- Gives an M12 screw its thread in the steel channels that clamp a transformer's core. Twelve take screws that press down on the coils, and four take jack screws that lift core and coils for shimming.
- Channel: 140 high, 60 wide and 8 thick, open to the side. The block lies inside, on the lower flange, over a 13.5 clearance hole.
- Datum: inner face of the channel's web. The screw's axis is 24 from it, and the flange's edge is 52 from it.
- At the coil screws, a rib or lug stands upright with its face 25 from the screw's axis. At the jack screws nothing stands within 45 along the channel.
- Load: 11 kN for good from a coil screw, which pushes the block up, off the flange. A jack screw gives about 6 kN, a quarter of 2.4 t.
- A lock nut tightens on top.
- 3,200 a year.

An 8 mm flange would give an M12 screw only two thirds of its diameter in thread, under a load that never goes away. The block gives it 15 mm, or 1.25 diameters. 11 kN on about half of the thread's cylinder, π × 10.9 × 15 / 2 = 257 mm², is 43 MPa in shear.

At 3,200 a year it should be as plain as possible: a 50 mm length sawn from 50 x 15 flat bar in S355, with one threaded hole.

The screw pushes the block away from the flange, so its welds carry the force. The 50 mm square touches the web with one edge, and at the coil screws it touches the rib or lug with another. The screw stands 24 and 25 off them, so on these two edges alone 11 kN would average 110 N per mm, but reach about 430 at their far ends. The side opposite the rib or lug is therefore welded to the flange, where 6 mm is free for a 4 mm fillet. The welds on these two sides have the screw midway between them, and carry 11 kN at 110 N per mm even without the web's. At a jack screw both sides are welded to the flange, and 6 kN is 60 N per mm. The outer edge stops 2 mm short of the flange's edge, which is too narrow a ledge for a sound weld, so it gets none.

The hole is tapped after welding, so heat can't distort the thread and it lines up with the flange's hole.

The model, in build123d:

```python
"""Screw block."""

from build123d import *

CORE_STEPS = [(240, 70), (220, 118), (190, 162), (150, 200), (120, 218)]  # sheet width, stack depth
CORE_D = CORE_STEPS[-1][1]
BOARD_T = 15
CLAMP_T = 8
CLAMP_Y = CORE_D / 2 + BOARD_T
CLAMP_HOLE_Y = 156
SCREW_BLOCK_W = 50
SCREW_BLOCK_T = 15


def drill(plane, spots, d, depth=None):
    """Holes in the piece being built, through or to a depth under the plane."""
    with Locations(*[plane.location * Pos(u, v) for u, v in spots]):
        if depth:
            Cylinder(d / 2, depth, align=(Align.CENTER, Align.CENTER, Align.MAX), mode=Mode.SUBTRACT)
        else:
            Hole(d / 2)


SCREW_BLOCK_HOLE = (0, CLAMP_HOLE_Y - CLAMP_Y - CLAMP_T)

with BuildPart() as part:
    Box(SCREW_BLOCK_W, SCREW_BLOCK_W, SCREW_BLOCK_T, align=(Align.CENTER, Align.MIN, Align.MIN))
    drill(Plane.XY, [SCREW_BLOCK_HOLE], 12)

result = part.part
```
